This is the middle bone of a robot hand's longest finger, 200 a year. From the axis of its lower joint, a 2 mm pin fixed in a fork 6.6 mm wide with cheeks of 4.2 mm radius, the tip joint lies 26.6 mm up and 0.6 mm toward the palm, and there it must hold a 2 mm pin on which a 6.5 mm wide tongue turns through 100 degrees; a 2 mm thick drive link pushes with up to 480 N on a pin 6.4 mm behind and 4.5 mm below the lower axis, and a return spring pulls on a 1.5 mm pin 2.7 mm behind and 1.7 mm below it. Another 2 mm thick link runs lengthwise through the middle of the piece to the tip, from a pin across the fork, 1.6 mm in front of the lower axis and 4.9 mm below it, to one in the tip's tongue, 1.9 mm behind the tip joint and 3.3 mm below it; the lower joint bends 90 degrees, and the next fingers stand about 22 mm away, centre to centre.

Everything that moves the tip passes through this piece, so it is a shell round a slot. I mill it from 7075: light at the end of a finger, and strong enough to hold pressed pins in thin walls.

Below, a 6.5 mm tongue enters the fork with 0.05 mm of play a side. A 2.6 mm slot for the links splits it into two walls of 1.95 mm. A 6 mm drive pin sits 1.7 mm deep in each, so its 480 N makes 480 / (2 x 1.7 x 2) = 71 MPa. The lower joint turns on bronze bushes in 3.0 mm holes, as aluminium would wear on the pin. The shoulder clears the fork's cheeks by 0.3 mm.

Above, a 6.6 mm fork takes the tip's tongue. It is cut deeper at the back, 7.8 mm below the joint against 5.5 in front, as the tip's linkage lies there. The outside tapers from about 14 mm in width.

CAD program (build123d, mm):

```python
"""Long middle segment. Z runs toward the tip and +Y toward the finger's back; the axis of the lower joint, here called the middle joint, lies at y = -2.6, z = 0."""

import math
from build123d import *

PIN_PRESS = 1.98  # reamed hole that grips a pin
BUSH_D = 3.0
SLOT_W = 2.6
MIDDLE_LONG_L = 26.6
MIDDLE_Y = -2.6
TIP_Y = -3.2
FORK_W, TONGUE_W = 6.6, 6.5
CHEEK_R, CHEEK_GAP = 4.2, 0.3
SEAM_SAG, SEAM_BACK = (MIDDLE_Y + 6.3, 3.6, 3.0), (12, 4.8)  # behind the cheek the seam sags round this centre and radius, and rises again
TIP_NOTCH_FRONT = 5.5
TIP_NOTCH_BACK = 7.8
TIP_NOTCH_R = 2.4
SLOT_SHORT_OF_TIP = 7.8
TIP_RECESS_X = 4.5
TIP_RECESS_D = 4.0
SCOOP_DEPTH = 0.5
BEVEL = 0.3
BACK_SLOT_TOP = 2.6
MIDDLE_LEVER, TONGUE_HEEL = (7.8, -35), (1.6, -4.8, 2.2)
SPRING_LEVER = (3.2, -33)
SPRING_PIN_HOLE = 1.48
MIDDLE_ROWS = [(-8, 7.2, -7.3, 7.7, 2.6, 2.4), (5, 7.1, -7.1, 7.2, 2.6, 2.4)]
MIDDLE_TOP_ROW = (5, 6.2, -7.0, 5.8, 2.8, 2.4)  # z from the tip joint
X, Y, Z = (1, 0, 0), (0, 1, 0), (0, 0, 1)


def polar(length, angle, about=(0, 0)):
    return about[0] + length * math.cos(math.radians(angle)), about[1] + length * math.sin(math.radians(angle))


def belt(*wheels):
    """The face inside a belt laid anticlockwise round wheels (u, v, radius): radius 0 is a corner, a negative one a hollow."""
    runs = []
    for (u0, v0, r0), (u1, v1, r1) in zip(wheels, wheels[1:] + wheels[:1]):
        out = math.degrees(math.atan2(v1 - v0, u1 - u0) - math.acos((r0 - r1) / math.hypot(u1 - u0, v1 - v0)))
        runs.append((polar(r0, out, (u0, v0)), polar(r1, out, (u1, v1)), out))
    edges = []
    for (u, v, r), (_, come, before), (leave, reach, after) in zip(wheels, runs[-1:] + runs[:-1], runs):
        wrap = (after - before) % 360 if r > 0 else -((before - after) % 360)
        if r and math.dist(come, leave) > 1e-6:
            edges.append(Edge.make_three_point_arc(come, polar(r, before + wrap / 2, (u, v)), leave))
        edges.append(Edge.make_line(leave, reach))
    return Face(Wire(edges))


def corners(*points):
    return Face(Wire.make_polygon(points))


def oblong(u0, u1, v0, v1):
    return corners((u0, v0), (u1, v0), (u1, v1), (u0, v1))


def rounded_box(u0, u1, v0, v1, r):
    return belt((u0 + r, v0 + r, r), (u1 - r, v0 + r, r), (u1 - r, v1 - r, r), (u0 + r, v1 - r, r))


def disc(u, v, r):
    return Pos(u, v) * Face(Wire.make_circle(r))


def across(face, x0, x1, mode=Mode.ADD):
    """Extrudes a side view (y, z) from x0 to x1."""
    extrude(Plane.YZ.offset(x0) * face, x1 - x0, dir=X, mode=mode)


def through(face, y0, y1, mode=Mode.ADD):
    """Extrudes a front view (x, z) from y0 to y1."""
    extrude(Plane.XZ.offset(-y0) * face, y1 - y0, dir=Y, mode=mode)


def along(face, z0, z1, mode=Mode.ADD):
    """Extrudes a plan (x, y) from z0 to z1."""
    extrude(Plane.XY.offset(z0) * face, z1 - z0, dir=Z, mode=mode)


def turned(*profile, at=Plane.XY, mode=Mode.ADD):
    """Revolves a profile of (diameter, z) about the z axis of a plane."""
    revolve(at.location * (Plane.XZ * corners(*[(d / 2, z) for d, z in profile])), Axis(at.origin, at.z_dir), mode=mode)


def hole(at, way, d, depth, lead=0.0):
    """A flat-bottomed hole from a point, with a lead-in chamfer."""
    mouth = [(d + 2 * lead, 0), (d, lead)] if lead else [(d, 0)]
    turned((0, 0), *mouth, (d, depth), (0, depth), at=Plane(at, z_dir=way), mode=Mode.SUBTRACT)


def pin_hole(place, d, reach=12):
    hole((-reach, *place), X, d, 2 * reach)


def smooth(rows, count):
    """Rows at even steps, on curves that pass through the given ones and never overshoot them."""
    steps = [math.hypot(b[0] - a[0], max(abs(v - u) for u, v in zip(a[1:4], b[1:4]))) for a, b in zip(rows, rows[1:])]
    rates = [[(v - u) / h for u, v in zip(a, b)] for a, b, h in zip(rows, rows[1:], steps)]
    slopes = [rates[0], *([2 * p * q / (p + q) if p * q > 0 else 0 for p, q in zip(a, b)] for a, b in zip(rates, rates[1:])), rates[-1]]
    out = []
    for i in range(count):
        s, k = i * sum(steps) / (count - 1), 0
        while k < len(steps) - 1 and s > steps[k]:
            s, k = s - steps[k], k + 1
        t, h = s / steps[k], steps[k]
        out.append([(1 + 2 * t) * (1 - t) ** 2 * a + t * (1 - t) ** 2 * h * p + t * t * (3 - 2 * t) * b + t * t * (t - 1) * h * q for a, b, p, q in zip(rows[k], rows[k + 1], slopes[k], slopes[k + 1])])
    return out


def ring(points):
    return Wire([Edge.make_spline(points, periodic=True, parameters=list(range(len(points) + 1)))])


def oval(z, half, front, back, full_front, full_back, count=20):
    """A limb's section at z; fullness 2 is an ellipse, 3 is nearly square-shouldered."""
    points = []
    for k in range(count):
        c, s = polar(1, 90 + 360 * k / count)
        n = full_back if s > 0 else full_front
        r = (abs(c) ** n + abs(s) ** n) ** (-1 / n)
        points.append((half * r * c, (front + back) / 2 + (back - front) / 2 * r * s, z))
    return ring(points)


def limb(rows, count=8):
    return Solid.make_loft([oval(*row) for row in smooth(rows, count)])


def scoops(half, z, length):
    """The shallow waist on each side of a finger segment."""
    radius = (length**2 / 4 + SCOOP_DEPTH**2) / (2 * SCOOP_DEPTH)
    for side in (-1, 1):
        through(disc(side * (half - SCOOP_DEPTH + radius), z, radius), -12, 12, Mode.SUBTRACT)


def mouths(body):
    """The edges where windows and notches break through a limb's skin."""
    skin = body.faces().sort_by(SortBy.AREA)[-1]
    foot, top = skin.bounding_box().min.Z, skin.bounding_box().max.Z
    return [edge for edge in skin.edges() if foot + BEVEL < edge.center().Z < top - BEVEL and max(abs((edge @ k).X) for k in (0, 1)) > BEVEL]


DRIVE_PIN, SPRING_PIN = polar(*MIDDLE_LEVER, (MIDDLE_Y, 0)), polar(*SPRING_LEVER, (MIDDLE_Y, 0))


def raised(place, z):
    return place[0], place[1] + z


def seam(z, gap=0.0):
    """Wheels of the seam over the middle joint at z, from the back to the cheek."""
    y, rise, r = SEAM_SAG
    return (*raised(SEAM_BACK, z + gap), 0), (y, z + rise, gap - r), (MIDDLE_Y, z, CHEEK_R + gap)


length = MIDDLE_LONG_L

pivot, clear = (TIP_Y, length), CHEEK_R + CHEEK_GAP
shoulder = corners((-9, 0), (9, 0), (9, length + 2.2), (TIP_Y + 1.5, length + 3.8), (-9, length - 0.8)) - belt((-10, -8, 0), (SEAM_BACK[0], -8, 0), *seam(0, CHEEK_GAP), (-10, clear, 0))
with BuildPart() as skin:
    add(limb(MIDDLE_ROWS + [(MIDDLE_TOP_ROW[0] + length, *MIDDLE_TOP_ROW[1:])], 5))
    through(rounded_box(-FORK_W / 2, FORK_W / 2, length - TIP_NOTCH_FRONT, length + 10, TIP_NOTCH_R), -9, 0, Mode.SUBTRACT)
    through(rounded_box(-FORK_W / 2, FORK_W / 2, length - TIP_NOTCH_BACK, length + 10, 3), TIP_Y - 1, 9, Mode.SUBTRACT)
    chamfer(mouths(skin), BEVEL)
with BuildPart() as body:
    across(shoulder, -9, 9)
    across(belt((MIDDLE_Y, 0, 3.2), TONGUE_HEEL, (9, -7, 0), (9, 6, 0), (-9, 6, 0), (-9, clear, 0), (MIDDLE_Y - 4.3, clear - 1.6, -1.6)), -TONGUE_W / 2, TONGUE_W / 2)
    add(skin.part, mode=Mode.INTERSECT)
    scoops(6.8, length / 2 + 0.5, length - 8)
    through(belt((0, -12, SLOT_W / 2), (0, length - SLOT_SHORT_OF_TIP - SLOT_W / 2, SLOT_W / 2)), -9, 1, Mode.SUBTRACT)
    through(oblong(-SLOT_W / 2, SLOT_W / 2, -12, BACK_SLOT_TOP), 0, 9, Mode.SUBTRACT)
    along(belt((0, -4.1, 2.1), (0, -1.1, 2.1)), length - SLOT_SHORT_OF_TIP - 3, length, Mode.SUBTRACT)  # way of the tip link
    for side in (-1, 1):
        hole((side * TIP_RECESS_X, *pivot), (side, 0, 0), TIP_RECESS_D, 4)
    pin_hole((MIDDLE_Y, 0), BUSH_D)
    pin_hole(DRIVE_PIN, PIN_PRESS)
    pin_hole(SPRING_PIN, SPRING_PIN_HOLE)
    pin_hole(pivot, PIN_PRESS)

result = body.part
```
